This part closes the front of a servo motor, carries its front bearing and bolts it to a machine; 8,000 are needed a year. Measured from the mounting face, the machine offers a 70 mm bore for a 3 mm high spigot and four M6 threads on a 90 mm circle at the corners of an 80 mm square. The motor housing begins 8 mm behind, with a 73 mm bore, four M4 threads 11 mm deep on an 85 mm circle at 31.5° and every 90° on, and a 4 mm dowel at 58.5° standing out 3 mm. A 47 by 12 mm bearing, sealed on both sides, lies 5 to 17 mm behind the face, must float, and is pushed rearward by a 2 mm high wave spring; it loads the part with 547 N across. The 25 mm shaft has its shoulder in the mounting plane and runs on 40 mm at 19 mm diameter; hubs against the shoulder must turn freely. Splash water must stay out.

The flange needs close seats on a shape that is mostly plain, so it is die-cast in A380 and turned only where it fits.

- **Centring.** A 72.97 mm lip enters the housing and is turned in one holding with the 47.01 mm bearing seat. A groove in the lip takes a 1.5 mm O-ring.
- **Screws.** Counterbores 5 mm deep sink the M4 heads below the mounting face and leave 3 mm of flange under them. At this circle they break through the flange's edge. The dowel's 4.2 mm hole only sets the angle; the lip centres.
- **Shaft exit.** A 25.5 mm hole leaves a gap of 0.25 mm over 2.1 mm of length, which slows splash water without rubbing; grease in the spring's pocket and the bearing's own seal keep out the rest. The floor round it lies 0.6 mm behind the mounting plane, clear of hubs.
- **Walls.** The back is cored out between lip and bearing boss, which keeps the casting's walls thin. Four 2.5 mm ribs tie the boss to the lip.

The part in CadQuery (millimetres):

```python
"""Front shield."""

import math
import cadquery as cq

FRAME = 80
FLANGE_T = 8
DRAFT, CORE_DRAFT, CAST_R, STOCK = 1, 2, 1.2, 0.5
LEAD_IN = 0.5
PORT_PCD = 85
PORT_ANGLE = 31.5
M4_CLEAR = 4.5
DOWEL_HOLE_D = 4.2
DOWEL_HOLE_DEPTH = 4
FLANGE_R = 3.5
SPIGOT_D, SPIGOT_H = 70, 3
RIM_D, RECESS_Z = 60, -0.6  # the floor lies behind the shaft's shoulder, so a hub runs clear of it
BOLT_PCD, BOLT_D = 90, 6.6
COUNTERBORE_D, COUNTERBORE_DEPTH = 10, 5
FRONT_BORE = 73
LIP_L, LIP_WALL, LIP_PLAY = 4.6, 2.9, 0.03
GROOVE_W = 2
GROOVE_DEPTH = 1.15
GROOVE_AT = 1.1
FRONT_BEARING = (25, 47, 12, 32)
BEARING_PLAY = 0.01
FRONT_WALL_Z, FRONT_POCKET_Z, FRONT_BOSS_Z, FRONT_BOSS_D = -3, -3, -15, 53.5
SHAFT_HOLE_D, SHAFT_HOLE_EDGE = 25.5, 0.3  # a gap seal, 0.25 by 2.1, before the greased spring pocket and the bearing's own seal
RIB_T, RIB_R = 2.5, 0.6


def polar(radius, angle):
    return radius * math.cos(math.radians(angle)), radius * math.sin(math.radians(angle))


def slope(angle):
    return math.tan(math.radians(angle))


FRONT_DOWEL = polar(PORT_PCD / 2, 90 - PORT_ANGLE)


def section(points):
    """A half section through points (radius, z), revolved about Z."""
    return cq.Workplane("XZ").polyline(points).close().revolve(360, (0, 0, 0), (0, 1, 0))


FRONT_SEAT_R = (FRONT_BEARING[1] + BEARING_PLAY) / 2

back, lip_end = -FLANGE_T - STOCK, -FLANGE_T - LIP_L - STOCK
boss, inside = FRONT_BOSS_D / 2, FRONT_BORE / 2 - LIP_WALL
lean = (FRONT_POCKET_Z - lip_end) * slope(1.5 * CORE_DRAFT)
middle = (boss + inside) / 2

# The flange, drafted from the cast back face
inset = STOCK * slope(DRAFT)
flange = (
    cq.Workplane("XY", origin=(0, 0, -FLANGE_T))
    .placeSketch(cq.Sketch().rect(FRAME - 2 * inset, FRAME - 2 * inset).vertices().fillet(FLANGE_R - inset))
    .extrude(FLANGE_T, taper=DRAFT)
)

# Spigot, lip with its O-ring groove, and bearing boss
lip_r, groove_r = (FRONT_BORE - LIP_PLAY) / 2, FRONT_BORE / 2 - GROOVE_DEPTH
core = section([
    (0, SPIGOT_H),
    (SPIGOT_D / 2 - LEAD_IN, SPIGOT_H),
    (SPIGOT_D / 2, SPIGOT_H - LEAD_IN),
    (SPIGOT_D / 2, -FLANGE_T / 2),
    (lip_r, -FLANGE_T / 2),
    (lip_r, -FLANGE_T - GROOVE_AT),
    (groove_r, -FLANGE_T - GROOVE_AT),
    (groove_r, -FLANGE_T - GROOVE_AT - GROOVE_W),
    (lip_r, -FLANGE_T - GROOVE_AT - GROOVE_W),
    (lip_r, -FLANGE_T - LIP_L + LEAD_IN),
    (lip_r - LEAD_IN, -FLANGE_T - LIP_L),
    (middle, -FLANGE_T - LIP_L),
    (boss, lip_end),
    (boss + (FRONT_BOSS_Z - lip_end) * slope(CORE_DRAFT), FRONT_BOSS_Z),
    (0, FRONT_BOSS_Z),
])

recess = section([
    (0, RECESS_Z),
    (RIM_D / 2 - LEAD_IN, RECESS_Z),
    (RIM_D / 2, SPIGOT_H + STOCK),
    (0, SPIGOT_H + STOCK),
]).faces("<Z").edges().fillet(CAST_R)

# The back is cored out between lip and bearing boss, leaving four ribs
pocket = section([
    (inside, lip_end),
    (inside - lean, FRONT_POCKET_Z),
    (boss + lean, FRONT_POCKET_Z),
    (boss, lip_end),
]).faces(">Z").edges().fillet(CAST_R)

shield = flange.union(core).cut(recess).cut(pocket)

rib_l, rib_h = inside - boss + 2, FRONT_POCKET_Z - back
rib_lean = rib_h * slope(1.5 * CORE_DRAFT)
rib_end = FRONT_POCKET_Z + 0.1 - rib_h
rib = (
    cq.Workplane("XY", origin=(middle, 0, FRONT_POCKET_Z + 0.1))
    .rect(rib_l, RIB_T)
    .workplane(offset=-rib_h)
    .rect(rib_l - 2 * rib_lean, RIB_T - 2 * rib_lean)
    .loft(combine=False)
)
for angle in (45, 135, 225, 315):
    shield = shield.union(rib.rotate((0, 0, 0), (0, 0, 1), angle))


def at_rib_root(edge):
    """Whether an edge joins a rib to the pocket; the long edges of the rib's crest stay sharp."""
    x, y, z = edge.Center().toTuple()
    radius = math.hypot(x, y)
    beside = abs(abs(x) - abs(y)) / math.sqrt(2) < RIB_T
    in_pocket = boss - 0.5 < radius < inside + 0.5 and rib_end - 0.1 < z < FRONT_POCKET_Z + 0.05
    crest = z < rib_end + 0.1 and abs(radius - middle) < 1
    return beside and in_pocket and not crest


shield = shield.edges().filter(at_rib_root).fillet(RIB_R)

# The bearing floats in its seat, and the shaft leaves through a gap seal
shield = shield.cut(section([
    (0, FRONT_BOSS_Z),
    (FRONT_SEAT_R + LEAD_IN, FRONT_BOSS_Z),
    (FRONT_SEAT_R, FRONT_BOSS_Z + LEAD_IN),
    (FRONT_SEAT_R, FRONT_WALL_Z),
    (SHAFT_HOLE_D / 2 + SHAFT_HOLE_EDGE, FRONT_WALL_Z),
    (SHAFT_HOLE_D / 2, FRONT_WALL_Z + SHAFT_HOLE_EDGE),
    (SHAFT_HOLE_D / 2, RECESS_Z + 1),
    (0, RECESS_Z + 1),
]))

shield = (
    shield.copyWorkplane(cq.Workplane("XY"))
    .polarArray(BOLT_PCD / 2, 45, 360, 4)
    .hole(BOLT_D)
    .copyWorkplane(cq.Workplane("XY"))
    .polarArray(PORT_PCD / 2, PORT_ANGLE, 360, 4)
    .cboreHole(M4_CLEAR, COUNTERBORE_D, COUNTERBORE_DEPTH)
)
dowel_hole = (
    cq.Workplane("XY", origin=(*FRONT_DOWEL, -FLANGE_T))
    .circle(DOWEL_HOLE_D / 2)
    .extrude(DOWEL_HOLE_DEPTH)
)

result = shield.cut(dowel_hole)
```
